A latch key must turn 90 degrees under spring force and be turned back by a cam. Design the sliding toothed piece between them.

Datum: the key's upright axis, x toward the cam.
- Key: stainless pinion, 18 teeth, module 0.5, 20 degrees. At rest one tooth points squarely at your piece.
- Guide: an 8 mm bore along x, its axis 8 mm from the key's, from the housing's face at x = -29 to the cam's room at about x = 4.
- Cam: stainless, 5 mm wide, centred on the bore, its axis at x = 23. Its radius is 17.07 mm at rest and falls to 10 mm.
- Spring: 7.5 mm outside, 6.1 inside, seated on a cover at x = -29. It gives 12 N at 10 mm length and 6 N at 17 mm.

The key is dropped in after your piece and must find the right tooth without a gauge. Greased, clean room, 150 a year.

A round rack fits a drilled bore, and the pinion keeps it from rolling. Ninety degrees on a 4.5 mm pitch radius is 7.07 mm of travel, which matches the cam's fall from 17.07 to 10 mm.

I turn it from CuSn12 bar, since bronze runs well on the stainless pinion, and then cut the teeth. The body is 7.95 mm across, for 0.05 mm play, and runs from x = -19 to 5.93 at rest. That leaves the spring its 10 mm. Ten gaps at 1.57 mm pitch cover the travel and the mesh at both ends; one gap faces the pinion's tooth at rest.

The nose has 3 mm corner radii, so the cam never meets a sharp edge. A 5.5 mm spigot, 9.5 mm long, guides the spring and ends 0.5 mm inside the housing's face. Held flush there for assembly, the rack is 0.5 mm out, less than half a pitch, so the key enters the right gap when it is turned 6 degrees past its rest position; the next gap is 14 degrees the other way. The spring then brings rack and key into line against the cam.

CAD program (FreeCAD, mm):

```python
"""Key rack. A round rack: its spring turns the key across, and the cam at its nose turns it back. With the spigot flush in the housing, the key drops in 6 degrees past its rest position. The origin is on the rack's axis, abreast of the key's; z runs toward the cam, as x does in the brief, and the teeth face x, here toward the key."""

import FreeCAD as App
import Part
from FreeCAD import Vector
from math import pi, radians, sqrt, tan

REAR = Vector(0, 1, 0)
UP = Vector(0, 0, 1)
RUN = 0.05
KEY_TURN = 90
CAMSHAFT_X = 23
TURN_CAM_R = 10
MODULE = 0.5
PINION_TEETH = 18
PRESSURE_ANGLE = 20
BACKLASH = 0.04
PINION_R = MODULE * PINION_TEETH / 2
RACK_D, RACK_NOSE_R, RACK_SPIGOT, RACK_GAPS = 8, 3, (5.5, 9.5), range(-7, 3)
RACK_Y, RACK_TRAVEL = PINION_R - MODULE + RACK_D / 2, PINION_R * radians(KEY_TURN)
RACK_X = (-19, CAMSHAFT_X - TURN_CAM_R - RACK_TRAVEL)


def turned(nose_r, *corners):
    """A body of revolution about the z axis, from corners (diameter, z), with an arc of radius nose_r from the last corner to the first."""
    points = [Vector(diameter / 2, 0, z) for diameter, z in corners]
    start, end = points[-1], points[0]
    middle = Vector(end.x + nose_r / sqrt(2), 0, start.z + nose_r / sqrt(2))
    arc = Part.Arc(start, middle, end).toShape()
    section = Part.Face(Part.Wire(Part.makePolygon(points).Edges + [arc]))
    return section.revolve(Vector(0, 0, 0), UP, 360)


def gap(z):
    """The cutter for one tooth gap, centred at height z."""
    low, high = -1.25 * MODULE, 1.25 * MODULE
    corners = [(half + low * slope, low), (half + high * slope, high), (-half - high * slope, high), (-half - low * slope, low)]
    points = [Vector(line + height, -RACK_D / 2, z + width) for width, height in corners]
    return Part.Face(Part.makePolygon(points + points[:1])).extrude(REAR * RACK_D)


(tail, nose), (spigot_d, spigot_l), d = RACK_X, RACK_SPIGOT, RACK_D - RUN
line, half, slope = RACK_Y - PINION_R, (pi * MODULE / 2 + BACKLASH) / 2, tan(radians(PRESSURE_ANGLE))

rack = turned(
    RACK_NOSE_R,
    (d - 2 * RACK_NOSE_R, nose),
    (0, nose),
    (0, tail - spigot_l),
    (spigot_d - 1, tail - spigot_l),
    (spigot_d, tail - spigot_l + 0.5),
    (spigot_d, tail),
    (d, tail),
    (d, nose - RACK_NOSE_R),
)
for k in RACK_GAPS:
    rack = rack.cut(gap(k * pi * MODULE))

result = rack
Part.show(result)
```
